Close a folding drone's front arm from below, stand the nose on the ground, and hold the arm open. Datum: rotor axis x 0, y 0; arm's underside z 0; mm.

- Ground: z −27.5. When folded, a body wall below z −5 passes 3.7 from x 4.6, y 0.
- Arm: a trough 9 wide inside, and a pod 18.6 across, its wall cut away below z 5.2 beyond x 1.6. Screw posts: (−10, ±6.4), reached through notches 4 wide, and (−43.8, 0), to z 2.8; (8.5, ±4), to z 5.2.
- Motor: 7 across, axis z 6, x −24.6 to −8.6; a 2 thick rubber pad presses it up.
- Lower bush: 4 across, flange top z 3.1.
- Propeller guard: takes a socket outside the pod, 4 wide about y 0, from x 10.5 outward and z 1.4 up.
- Hinge axis: (−68.7, 5). A channel 5 wide leads toward it, bending at x −61.3, under ledges at x −52.3, z 5.5. The body's floor, z 3.3, has 45° dimples, 1.4 wide, 4.8 from the axis.

Rotor torque folds with 4.4 mN m. 300,000 yearly.

Three jobs in one ABS moulding: lid, leg and spring.

The spring is a tongue 2 mm thick that runs up the channel and bends from under the ledges. Its bump, about 12.6 mm away, must rise 0.7 mm from its free height to leave a dimple. That strains the root by 3 x 2 x 0.7 / (2 x 12.6²) = 1.3% and takes about 6 N. On 45° flanks with friction of 0.3, at 4.8 mm from the axis, the arm holds some 50 mN m against 4.4; this is to be tested. The bump is drawn 0.2 mm too deep for its dimple, so it still presses there.

The leg tapers from 7.6 x 6.6 to 5.4 x 4.8 mm and is cored from above, which lessens sink marks and saves mass. Its wall toward the hinge stays up to 2.4 mm thick, against about 1 mm on the other sides, and may still sink a little.

The lid is 1 mm thick. It leaves 1.5 mm under the motor, so the pad is squeezed by a quarter. The lower bush presses into a boss on the lid.

The part in build123d (millimetres):

```python
"""Front right cover."""

import math
from collections import namedtuple
from functools import cache
from build123d import *

WALL = 1.0
DRAFT = 1.0
PLAY = 0.1  # between mouldings that only meet
Screw = namedtuple("Screw", "d length head high pilot clear")
SMALL = Screw(1.4, 4, 2.7, 1.16, 1.1, 1.6)
HEAD_ROOM = SMALL.head + 0.2
Arm = namedtuple("Arm", "hinge z angle fold reach crank knee step leg side")
FRONT = Arm((21, -18), 27.5, -28.4, 118, 68.7, 5, -61.3, -50.3, True, 1)
ARM_W = 11
ROOT_Z0 = 3.5
ROOT_R = 5.2
ROOT_PLAY = 0.2
CHANNEL_W = 5
CHANNEL_R = 1.4
VENTS, VENT_Y, VENT_W = [(-22, 4), (-16.4, 4), (-11.3, 3)], 2.7, 1.8  # middle and length
POD_R = 9.3
SKIRT_X, SKIRT_R, SKIRT_H = 2.9, 9.2, 5.2
SIDE_LUGS = [(-10, s * 6.4) for s in (-1, 1)]
LUG_D = 3.8
LUG_H = 2.8
LUG_BOSS_D = 3.1
POD_SCREW_R, POD_SCREW_ANGLE, POD_SEAT = 9.4, 25, 2
POD_LUGS = [(POD_SCREW_R * math.cos(math.radians(POD_SCREW_ANGLE)), s * POD_SCREW_R * math.sin(math.radians(POD_SCREW_ANGLE))) for s in (-1, 1)]
MID_LUG = 6.5  # the screw that holds the detent's tongue lies so far beyond the step
LUG_FLOOR = 1.2  # plastic under a screw's head
LEG_X, LEG_TOP, LEG_TIP, LEG_ROUND = 4.6, (7.6, 6.6), (5.4, 4.8), 1.7
PIVOT_D = 4.6
DETENT_R, DETENT_D, DETENT_BITE = 4.8, 2.2, 0.7  # bump on the tongue in which the cover ends
TONGUE_T, TONGUE_PLAY, TONGUE_ROOT, LEDGE_L = 2, 0.25, -2, 1.2  # it bends from under two ledges, counted from the step
MOTOR_D = 7
MOTOR_L = 16
MOTOR_X, MOTOR_Z, CRADLES, MOTOR_END_PLAY = -8.6, 6, (-19.2, -13.6), 0.3
CROWN_Z0 = 3.3
BUSH_D = 4
BUSH_L = 2
BUSH_FLANGE = 0.5
BUSH_SEAT, BUSH_BOSS_D = BUSH_D - 0.05, 6
LOWER_BUSH_Z = CROWN_Z0 - 0.2
ON_BASE = (Align.CENTER, Align.CENTER, Align.MIN)


def tan(degrees):
    return math.tan(math.radians(degrees))


def polar(r, degrees, about=(0, 0)):
    return about[0] + r * math.cos(math.radians(degrees)), about[1] + r * math.sin(math.radians(degrees))


def rectangle(x0, x1, y0, y1, r=0):
    return [(x0, y0, r), (x1, y0, r), (x1, y1, r), (x0, y1, r)]


def outline(corners, z=0, inset=0):
    """A face at height z through corners (x, y, radius), moved in by inset."""
    if sum(a[0] * b[1] - a[1] * b[0] for a, b in zip(corners, corners[1:] + corners[:1])) < 0:
        corners = corners[::-1]
    points, edges, ends = [Vector(c[0], c[1], z) for c in corners], [], []
    for k, corner in enumerate(corners):
        a, b = (points[k] - points[k - 1]).normalized(), (points[(k + 1) % len(points)] - points[k]).normalized()
        turn, inward = math.atan2(a.cross(b).Z, a.dot(b)), Vector(0, 0, 1).cross(a + b).normalized()
        tip, way = points[k] + inward * (inset / math.cos(turn / 2)), math.copysign(1, turn)
        r = max(corner[2] - way * inset, 0.2) if len(corner) > 2 and corner[2] else 0
        run = r * math.tan(abs(turn) / 2)
        ends.append((tip - a * run, tip + inward * (way * r * (1 / math.cos(turn / 2) - 1)), tip + b * run) if r else (tip,))
    for here, following in zip(ends, ends[1:] + ends[:1]):
        edges += [Edge.make_three_point_arc(*here)] if len(here) > 1 else []
        edges.append(Edge.make_line(here[-1], following[0]))
    return Face(Wire(edges))


def prism(corners, root, tip, inset=0, draft=DRAFT, to=None, on=Plane.XY, mode=Mode.ADD):
    """A pad or pocket with that outline at height root; toward tip it narrows by the draft, or changes to the outline to."""
    faces = [outline(corners, root, inset), outline(to, tip, inset) if to else outline(corners, tip, inset + abs(tip - root) * tan(draft))]
    return loft([on.location * face for face in faces], ruled=True, mode=mode)


def boss(places, d, root, tip, draft=DRAFT / 2, mode=Mode.ADD):
    """Round posts or holes, d across at height root, that narrow by the draft toward tip."""
    radii = [d / 2, d / 2 - abs(tip - root) * tan(draft)]
    with Locations(*[(x, y, min(root, tip)) for x, y in places]):
        if draft:
            Cone(*(radii if tip > root else radii[::-1]), abs(tip - root), align=ON_BASE, mode=mode)
        else:
            Cylinder(d / 2, abs(tip - root), align=ON_BASE, mode=mode)


def bore(places, d, mouth, floor, draft=0):
    boss(places, d, mouth, floor, draft, Mode.SUBTRACT)


def block(x0, x1, y0, y1, z0, z1, mode=Mode.ADD):
    with Locations(((x0 + x1) / 2, (y0 + y1) / 2, (z0 + z1) / 2)):
        Box(abs(x1 - x0), abs(y1 - y0), abs(z1 - z0), mode=mode)


def across(profile, width, mode=Mode.ADD):
    """Extrudes a profile of (x, z) points to both sides."""
    return extrude(Face(Wire.make_polygon([(x, 0, z) for x, z in profile])), width / 2, both=True, mode=mode)


def hinge_of(arm):
    return -arm.reach, arm.crank


def neck_angle(arm):
    """Direction of the cranked root, from the hinge outward."""
    return -math.degrees(math.atan2(arm.crank, arm.knee + arm.reach))


def on_neck(arm, along, beside):
    return polar(beside, neck_angle(arm) + 90, polar(along, neck_angle(arm), hinge_of(arm)))


def arm_plan(arm):
    half, mitre = ARM_W / 2, ARM_W / 2 * tan(-neck_angle(arm) / 2)
    return [(-4, -half), (-4, half), (arm.knee + mitre, half, 7), (*on_neck(arm, -ROOT_R, ROOT_R), ROOT_R - 0.15),
            (*on_neck(arm, -ROOT_R, -ROOT_R), ROOT_R - 0.15), (arm.knee - mitre, -half, 7)]


def channel_plan(arm, flare=3):
    """The root's channel, from the wall round the pivot to where it flares into the hollow arm."""
    half, start = CHANNEL_W / 2, PIVOT_D / 2 + WALL
    mitre = half * tan(-neck_angle(arm) / 2)
    side = [(0, half + flare), (arm.step + 6, half + flare), (arm.step - 0.5, half)][:3 if flare else 1]
    return [*side, (arm.knee + mitre, half, 4), *[(*on_neck(arm, start, s * half), CHANNEL_R) for s in (1, -1)],
            (arm.knee - mitre, -half, 7), *[(x, -y) for x, y in reversed(side)]]


def mid_lug(arm):
    return arm.step + MID_LUG, 0


def underside(arm, lift=0):
    """The arm's lower face from the root to the pod, as (x, z) points."""
    return [(-arm.reach - 20, ROOT_Z0 + lift), (arm.step - 2 + lift / 2, ROOT_Z0 + lift), (arm.step + 3.5 + lift / 2, lift), (20, lift)]


@cache
def under_arm(arm, lift=0):
    line = underside(arm, lift)
    with BuildPart() as below:
        across([*line, (line[-1][0], -40), (line[0][0], -40)], 60)
    return below.part


SKIRT_SEAM = (POD_R ** 2 - SKIRT_R ** 2 + SKIRT_X ** 2) / (2 * SKIRT_X)  # where the cover's skirt comes out of the pod


def vent_slots(z, y):
    with BuildSketch(Plane.XY.offset(z), mode=Mode.PRIVATE) as slots:
        for x, length in VENTS:
            with Locations((x, -y), (x, y)):
                SlotOverall(length, VENT_W)
    return slots.sketch


def motor_seat():
    with Locations(Location((MOTOR_X - MOTOR_L / 2, 0, MOTOR_Z), (0, 90, 0))):
        Cylinder(MOTOR_D / 2, MOTOR_L + MOTOR_END_PLAY, mode=Mode.SUBTRACT)


def leg_section(size, z):
    return outline(rectangle(LEG_X - size[0] / 2, LEG_X + size[0] / 2, -size[1] / 2, size[1] / 2, 0.42 * size[1]), z)


@cache
def leg_core(arm):
    with BuildPart() as core:
        prism(rectangle(BUSH_BOSS_D / 2 + 0.2, LEG_X + LEG_TOP[0] / 2 - 1.1, -2.4, 2.4, 1.8), WALL + 0.1,
              2 - arm.z, to=rectangle(LEG_X - 0.9, LEG_X + 1.5, -1.3, 1.3, 1.1))
    return core.part


POD_SEATS = [(place, POD_SEAT) for place in POD_LUGS]


def arm_seats(arm):
    return [(place, LUG_H - LUG_FLOOR) for place in (*SIDE_LUGS, mid_lug(arm))]


@cache
def arm_cover(arm):
    inner, top, lug = ARM_W / 2 - WALL - 2 * PLAY, ROOT_Z0 + TONGUE_T, mid_lug(arm)
    with BuildPart() as cover:
        prism(arm_plan(arm), 0, top, WALL + PLAY)
        prism(channel_plan(arm), 0, top, TONGUE_PLAY, mode=Mode.INTERSECT)
        add(under_arm(arm, WALL), mode=Mode.INTERSECT)
        with BuildPart() as tongue:  # the detent's spring, thick all the way from its screw, and its bump
            across([(-arm.reach, 0), (lug[0], 0), (lug[0], LUG_H - 0.3), (arm.step + 3.5, LUG_H - 0.3), (arm.step + TONGUE_ROOT + LEDGE_L, top), (-arm.reach, top)], 20)
            prism(channel_plan(arm, 0), 0, top, TONGUE_PLAY, mode=Mode.INTERSECT)
        add(under_arm(arm), mode=Mode.SUBTRACT)
        boss([on_neck(arm, DETENT_R, 0)], DETENT_D, ROOT_Z0, ROOT_Z0 - ROOT_PLAY - DETENT_BITE, draft=45)
        boss([(0, 0)], 2 * (POD_R - WALL - PLAY), 0, WALL, draft=0)
        # skirt round the outer half of the pod, with the socket for a propeller guard
        with BuildPart() as skirt:
            boss([(SKIRT_X, 0)], 2 * SKIRT_R, 0, SKIRT_H, DRAFT)
            fillet(skirt.edges().filter_by(GeomType.CIRCLE).sort_by(Axis.Z)[0], 0.5)
            prism(rectangle(SKIRT_SEAM, 18, -14, 14), 0, SKIRT_H, mode=Mode.INTERSECT)
            boss([(0.2, 0)], 2 * (POD_R - WALL), SKIRT_H, WALL, DRAFT, Mode.SUBTRACT)
            prism(rectangle(SKIRT_X + SKIRT_R - 1.6, 18, -2, 2, 0.4), SKIRT_H, 1.4, mode=Mode.SUBTRACT)
        for x, y in SIDE_LUGS:  # a riser, and an eye that stands out over the screw's head
            s = math.copysign(1, y)
            block(x - LUG_D / 2, x + LUG_D / 2, y - s * (HEAD_ROOM / 2 + WALL), y - s * HEAD_ROOM / 2, 0, LUG_H)
            block(x - LUG_D / 2, x + LUG_D / 2, y - s * HEAD_ROOM / 2, y, LUG_H - LUG_FLOOR, LUG_H)
        boss(SIDE_LUGS, LUG_D, LUG_H - LUG_FLOOR, LUG_H, draft=0)
        boss([lug], HEAD_ROOM + 2 * WALL, WALL / 2, LUG_H)
        boss([polar(POD_SCREW_R - 0.4, s * POD_SCREW_ANGLE) for s in (-1, 1)], LUG_D + 0.4, 0.6, LUG_H)
        boss(POD_LUGS, LUG_BOSS_D + 0.4, POD_SEAT, SKIRT_H)
        for x in CRADLES:
            prism(rectangle(x - 0.55, x + 0.55, -inner + 1, inner - 1), WALL / 2, MOTOR_Z - 2.4, draft=DRAFT / 2)
        motor_seat()
        boss([(0, 0)], BUSH_BOSS_D, WALL / 2, LOWER_BUSH_Z - BUSH_FLANGE)
        if arm.leg:
            with BuildPart() as leg:
                loft([leg_section(LEG_TOP, 0), leg_section(LEG_TIP, -arm.z)], ruled=True)
                fillet(leg.edges().group_by(Axis.Z)[0], LEG_ROUND)
            add(leg_core(arm), mode=Mode.SUBTRACT)
        bore([(0, 0)], BUSH_SEAT, LOWER_BUSH_Z, LOWER_BUSH_Z - BUSH_L - 0.05)
        for place, seat in arm_seats(arm) + POD_SEATS:
            if place not in SIDE_LUGS:
                bore([place], HEAD_ROOM, 0, seat)
            bore([place], SMALL.clear, seat, SKIRT_H)
        extrude(vent_slots(-0.1, VENT_Y - 0.4), WALL + 0.2, mode=Mode.SUBTRACT)
    return cover.part


result = arm_cover(FRONT)
```
